A flat stage slides a few millimetres in every direction inside a router, and four of these carry it from below. Each sits in an M8 × 1 thread that runs right through a 5 mm aluminium plate. The stage's underside, hard anodised aluminium, lies 0.5 mm above the plate's top.

The fitter sets each one from below until the stage has 0.05 mm of vertical play, and comes back to it as the faces wear. Access is through an 8.6 mm hole in a sheet under the plate, and the pad must not stand below the plate's underside.

Expect up to 90 N on one pad, slow sliding, fine wood dust and little or no oil. We need 40 a year.

The pad is both bearing and adjuster, so I make it a threaded plug of phosphor bronze, which runs well against hard anodised aluminium with little oil. It's turned and threaded from rod.

At 5 mm long it stands 0.5 mm above the plate to meet the stage, and its lower end sits 0.5 mm inside the plate. One turn moves it 1 mm, so 0.05 mm of play is an 18° turn of the key. The router's shaking could turn a dry thread that far, so the pad goes in with low-strength thread lock, which the key can undo. It gets a fresh drop each time it's reset.

Both ends have a 0.7 mm chamfer. It starts the thread and keeps a sharp edge off the stage. The sliding face is then 6.6 mm across: 90 N on 34 mm² is 2.6 MPa.

A 3 mm hexagon socket is broached 2.5 mm deep from below, over a hole 3 mm deep that gives the chips somewhere to go. The sliding face stays whole.

The model, in FreeCAD:

```python
"""Lower pad."""

import math

import FreeCAD as App
import Part
from FreeCAD import Vector

PAD_D, PAD_H, PAD_BEVEL, PAD_KEY, PAD_KEY_DEPTH = 8, 5, 0.7, 3, 2.5

pad = Part.makeCylinder(PAD_D / 2, PAD_H)
pad = pad.makeChamfer(PAD_BEVEL, [e for e in pad.Edges if isinstance(e.Curve, Part.Circle)])

# PAD_KEY is the size across flats
corner = PAD_KEY / 2 / math.cos(math.radians(30))
points = [
    Vector(corner * math.cos(math.radians(60 * i)), corner * math.sin(math.radians(60 * i)), 0)
    for i in range(6)
]
key = Part.Face(Part.makePolygon(points + points[:1])).extrude(Vector(0, 0, PAD_KEY_DEPTH))
pad = pad.cut(key)
pad = pad.cut(Part.makeCylinder(PAD_KEY / 2, PAD_KEY_DEPTH + 0.5))

result = pad.removeSplitter()
Part.show(result)
```
